One small cushion has to serve two places on a drone, so that we stock a single part.

Two lie under the battery, one on each side of a window in its sheet floor. Take the middle of one side strip as datum: it is 28 mm wide, and M4 button-head screws stand 45 mm fore and aft of the middle, their heads 7.6 mm across and 2.2 high. The 9.5 kg pack must not touch them. A hard landing triples its weight, 280 N over the pair.

The other two stand between a plastic tank and the frame rails. There the gap is 6.4 to 8.5 mm, the rail face is 40 mm high, and bolts pass 72 mm either side of the cushion's middle.

Pesticide and water reach both places. 1,600 a year.

The battery floor is the tighter place, so it sets the outline. A pad 24 mm wide fits the 28 mm strip, and at 76 mm long it ends about 3 mm short of the screw heads. The same pad fits easily on the rail face.

The tank's gap sets the thickness. At 6 mm the pad leaves 0.4 to 2.5 mm, so the tank can be lowered in without dragging it off and still cannot swing far. Under the battery, 6 mm keeps the pack 3.8 mm above the screw heads. A landing puts 140 N on each pad, or 140 / (24 × 76) = 0.08 MPa, which barely squeezes it.

I use EPDM because it stands water and weather well, and pesticide mixed with water. The oily solvents in some concentrates swell it, and 0.4 / 6 = 7% of swelling would close the tank's tightest gap, so spilt concentrate must be rinsed off at once and a swollen pad replaced. The pad is cut from sheet with a steel-rule die, with 3 mm corner radii, and is glued in place.

The model, in build123d:

```python
"""Buffer."""

import math
from build123d import *

UP = Vector(0, 0, 1)
X = Vector(1, 0, 0)
PAD_W = 24
BUFFER_T = 6
BUFFER_L = 76


def tan(degrees):
    return math.tan(math.radians(degrees))


def plate(plane, length, width, radius=0):
    with BuildSketch(plane) as sketch:
        RectangleRounded(length, width, radius) if radius else Rectangle(length, width)
    return sketch.sketch


def level(x, y, z):
    return Plane((x, y, z), x_dir=X, z_dir=UP)


def block(at, length, width, height, radius=0, draft=0, mode=Mode.ADD):
    """A block or pocket that stands on a point, or hangs from it, and narrows by the draft angle."""
    if not draft:
        return extrude(plate(level(*at), length, width, radius), height, mode=mode)
    lean = abs(height) * tan(draft)
    return loft([plate(level(*at), length, width, radius), plate(level(*at).offset(height), length - 2 * lean, width - 2 * lean,
            radius - lean)], ruled=True, mode=mode)


with BuildPart() as pad:
    block((0, 0, 0), PAD_W, BUFFER_L, BUFFER_T, 3)

result = pad.part
```
